The toggle of a 160 A circuit breaker hangs from a latched lever, which holds still while the contacts snap shut and swings up 25° when a fault releases it; 200,000 are needed a year, for greased joints in a closed, warm case. Taken forward and up from its 3.9 mm pivot pin, with the lever latched, a 2.9 mm link pin lies at (18.7, −7.3) between links 2.2 mm apart, a latch tip blocks the lever along a radius 64° below forward, from 21.9 mm out, and must stay pushed aside throughout the swing, and a 6 mm stop pin at (4.2, 9.9) ends it. The links push with 320 N, 16 mm from the pivot, at the snap and an estimated 460 N, 10 mm from it, as the contacts meet; a flat flange resets the lever 2.8 mm from the link pin's axis, and a 3.9 mm knee pin passes from (3.9, −16.3) to (1.4, −6.3).

The lever has to hold a spring-loaded toggle on a small latch face and release it cleanly many times. I blank it from 2 mm C45, which leaves 0.1 mm each side between the links, and harden it because the hook slides under load.

At the snap the hook carries 320 × 16/22.7 = 226 N. Its face is radial and overlaps the latch by 1.5 mm. Behind the hook, a tail spans 27°, so the latch still rides on it after the 25° swing.

The side facing the knee pin is hollowed out, leaving about 0.2 mm at ON. This leaves a neck 2.9 mm wide above the hook: 226 × 2.4/(2 × 2.9²/6) = 193 MPa in bending, which hardened C45 takes easily.

The nose is round about the link pin, so the flange meets it at the same distance at any angle. Only 1.3 mm of steel surrounds its 3 mm bore, less than the sheet's thickness, so that bore is drilled. A straight upper edge meets the stop pin.

CAD program (CadQuery, mm):

```python
"""Cradle. Its hook lies behind the latch's tip, and its round nose carries the toggle."""

from math import cos, radians, sin
import cadquery as cq


def polar(r, angle):
    return cq.Vector(r * cos(radians(angle)), r * sin(radians(angle)))


def turned(point, angle):
    c, s = cos(radians(angle)), sin(radians(angle))
    return cq.Vector(point.x * c - point.y * s, point.x * s + point.y * c)


PIVOT = cq.Vector(40.5, 58.5)
OFF = -8
CRADLE = cq.Vector(40, 70.3)
APEX = cq.Vector(58.7, 63)
CRADLE_T = 2
BORE = 4
HUB = 4.2
APEX_BORE = 3
HOOK_R = 23.4
HOOK_ANGLE = -64
HOOK_LAP = 1.5
TRIP = 25
YOKE_WIDE = 12.2
YOKE_OFFSET = 1.4
YOKE_R = 2.25
YOKE_HIGH = YOKE_OFFSET + YOKE_WIDE / 2
FLANGE_FACE = YOKE_HIGH + YOKE_R
NOSE_Y = turned(APEX - PIVOT, -OFF).y


def outline(corners):
    """A polygon with rounded corners. A corner is (point, its own radius)."""
    corners = [(cq.Vector(p), radius) for p, radius in corners]
    points = [p for p, _ in corners]
    s = cq.Sketch().polygon(points + points[:1])
    for p, radius in corners:
        if radius:
            s = s.reset().vertices(cq.selectors.NearestToPointSelector(p.toTuple())).fillet(radius)
    return s.reset()


tail = HOOK_ANGLE - TRIP - 2  # keeps the latch open while tripped
apex, nose = APEX - CRADLE, FLANGE_FACE - NOSE_Y

profile = outline([
    ((-HUB, -HUB), 4), ((3.9, -HUB), 2), ((3.9, -10), 5), ((8.2, -18.5), 2),
    (polar(19.9, tail), 1), (polar(HOOK_R, tail), 1),
    (polar(HOOK_R + 0.1, (HOOK_ANGLE + tail) / 2), 18),
    (polar(HOOK_R, HOOK_ANGLE), 0.4), (polar(HOOK_R - HOOK_LAP - 0.6, HOOK_ANGLE), 0.4),
    ((15, -17), 3), (apex + polar(nose, -35), 0), (apex + polar(nose, 90), 0),
    ((11.3, apex.y + nose), 2), ((9.6, -1.5), 2), ((8.9, HUB), 0.6), ((-HUB, HUB), 4),
])

base = (0, 0, -CRADLE_T / 2)
round_nose = cq.Workplane("XY", origin=base).moveTo(apex.x, apex.y).circle(nose).extrude(CRADLE_T)

result = (
    cq.Workplane("XY", origin=base)
    .placeSketch(profile)
    .extrude(CRADLE_T)
    .union(round_nose)
    .pushPoints([(apex.x, apex.y)])
    .circle(APEX_BORE / 2)
    .cutThruAll()
    .pushPoints([(0, 0)])
    .circle(BORE / 2)
    .cutThruAll()
)
```
